Design the washable wiping pad of a window cleaning robot. It also seals the suction chamber on the glass. It hangs under a flat plate that rides 3 mm above the glass. From the plate's centre:
- The plate is a cross of two rectangles, each 208 x 173 mm.
- The chamber opening is 88 x 150 mm, the long way fore and aft.
- Two openings for rubber tracks run from 63.4 to 101.1 mm out on each side, 106.6 mm long.
- Four feet, 20.6 mm across, stand at 98.5 mm both ways and swing 2 mm across the diagonal.
- Four strips of hook tape, 110 x 10 mm: two crosswise at 84 mm front and rear, two lengthwise at 54 mm left and right.

It is pressed on with about 12 N and dragged wet at 75 mm/s. Users pull it off by hand. Make 40,000 a year for new robots.

Microfibre on foam with a loop back wipes, follows the glass and grips the hook tape, so one layered fabric does everything. At 3 mm it fills the gap under the plate. A steel-rule die cuts it flat, with no sewing.

The outline follows the plate's cross, but its notches start at 84 mm, 2.5 mm further in than the plate's. A foot at full swing comes in to 86.8 mm, so notches at the plate's 86.5 mm would miss it by only 0.3 mm. That is too little: the die cuts soft fabric to about 0.5 mm, and a user may lay the cloth 2 mm off, 2.5 mm together, so it could catch a foot. At 84 mm the gap is 2.8 mm, which covers both. The chamber opening is 90 x 152 mm, 1 mm back from the plate's edge all round, so that no loose edge is drawn into the chamber.

At the tracks the cloth is cut away right out to its sides. The plate has less than 3 mm of material outside each track, too narrow to hold a strip of cloth. Between chamber and track a band 17.8 mm wide remains as the seal, with the lengthwise tape behind it.

The model, in FreeCAD:

```python
"""Cloth."""

import FreeCAD as App
import Part
from FreeCAD import Vector

SIDES = (-1, 1)
WELL_X = (63.3, 101)
WELL_L = 107.6
PLATE_HALF = 104
CLOTH_EDGE = 84  # the cloth's notches start further in, to clear the feet however it is cut and laid
CLOTH_T = 3
CHAMBER = (88, 150)


def centred_box(length, width, x=0):
    return Part.makeBox(length, width, CLOTH_T, Vector(x - length / 2, -width / 2, 0))


def upright_edges(shape):
    return [e for e in shape.Edges if abs(e.CenterOfMass.z - CLOTH_T / 2) < 0.1]


def rounded_box(length, width, radius, x=0):
    box = centred_box(length, width, x)
    return box.makeFillet(radius, upright_edges(box))


def plate_blank(edge):
    blank = centred_box(2 * edge, 2 * PLATE_HALF).fuse(centred_box(2 * PLATE_HALF, 2 * edge))
    blank = blank.removeSplitter()
    # outer corners
    corners = [
        e for e in upright_edges(blank)
        if max(abs(e.CenterOfMass.x), abs(e.CenterOfMass.y)) > edge + 1
    ]
    blank = blank.makeFillet(3, corners)
    # inner corners of the notches, on the diagonals
    notches = [
        e for e in upright_edges(blank)
        if abs(abs(e.CenterOfMass.x) - abs(e.CenterOfMass.y)) < 0.1
    ]
    return blank.makeFillet(10, notches)


cloth = plate_blank(CLOTH_EDGE)
cloth = cloth.cut(rounded_box(CHAMBER[0] + 2, CHAMBER[1] + 2, 6))
for s in SIDES:
    cloth = cloth.cut(rounded_box(60, WELL_L + 2, 4, s * (WELL_X[0] - 0.5 + 30)))

result = cloth
Part.show(result)
```
